Four robot wrist leads, two of 5 mm and two of 4 mm, pass through a reducer whose hollow input shaft spins at up to 4,300 rpm. They need a guard that turns slowly with the output link. The link has a 36 mm bore, 7.5 mm deep, which opens toward the reducer into a recess 41 mm across and 2.5 mm deep. The reducer's output face closes that recess, except for a 21 mm hole. The shaft's bore is also 21 mm, and its far end lies 62 mm from that output face. Bundled, the leads need 14 mm. They slide and twist a little as the joint turns. 400 a year.

Leads rub on this piece for its whole life, so it is acetal, which is slippery, insulates and needs no grease. It is turned from bar in one piece.

The stem is 20 mm outside, which leaves 0.5 mm all round in the spinning bore, and 17 mm inside, 3 mm more than the bundle. It is 71 mm long overall, of which 8 mm lie in the link, so it ends 1 mm beyond the shaft and no lead can touch the moving edge. Both mouths are chamfered.

The head is 0.09 mm larger than its 36 mm bore and is pressed in. A collar, 40 mm across and 2.4 mm thick, lies in the recess with 0.1 mm of end play. The reducer's face shuts it in, so the pipe can't slide out even if the press fit slackens.

The collar also keeps it from tilting. With 0.04 mm of slack in the bore the head alone would let the stem's tip reach the spinning shaft, 0.5 mm away, and a 2 mm collar, with 0.5 mm of end play, would let it swing 0.8 mm. The 0.1 mm of play that 2.4 mm leaves holds the tip to about 0.2 mm. The collar's thickness is turned to +0/-0.05 mm, and the link's designer is asked to hold the recess's depth to 0.05 mm either way: the play then lies between 0.05 and 0.2 mm, so the collar never holds the link off the reducer, and the tip swings 0.34 mm at most.

The model, in CadQuery:

```python
"""Roll pipe. z = 0 is the head's free end; the stem runs up through the reducer, whose output face lies at z = 8."""

import cadquery as cq

LEAD = 0.5
PRESS = 0.09
CARRIER_SEAT = -104
CARRIER_T = 10

ROLL_UNIT_OUTPUT = 20

PIPE_COLLAR = 2
ROLL_COLLAR = 2.4  # its thickness, +0/-0.05: the little end play that it leaves keeps the stem's tip off the spinning shaft
NECK_SEAT = CARRIER_T - CARRIER_SEAT + ROLL_UNIT_OUTPUT
NECK_WALL = NECK_SEAT + 8
NECK_PIPE_SEAT = 36


def pipe(seat, head, d, bore, length, thick=PIPE_COLLAR):
    """A cable pipe whose head is pressed into the link that it turns with; the reducer shuts its collar in."""
    r, collar = (seat + PRESS) / 2, seat / 2 + PIPE_COLLAR
    plug = cq.Workplane("XY").circle(r).extrude(head - thick).faces("<Z").edges().chamfer(LEAD)
    flange = (
        cq.Workplane("XY", origin=(0, 0, head - thick))
        .circle(collar)
        .extrude(thick)
        .faces(">Z")
        .edges()
        .chamfer(0.3)
    )
    stem = cq.Workplane("XY").circle(d / 2).extrude(length).faces(">Z").edges().chamfer(0.3)
    inner = cq.selectors.RadiusNthSelector(0)
    return (
        plug.union(flange)
        .union(stem)
        .cut(cq.Workplane("XY").circle(bore / 2).extrude(length))
        .faces("<Z")
        .edges(inner)
        .chamfer(1)
        .faces(">Z")
        .edges(inner)
        .chamfer(0.6)
    )


result = pipe(NECK_PIPE_SEAT, 5.5 + ROLL_COLLAR, 20, 17, NECK_WALL - 71, thick=ROLL_COLLAR)
```
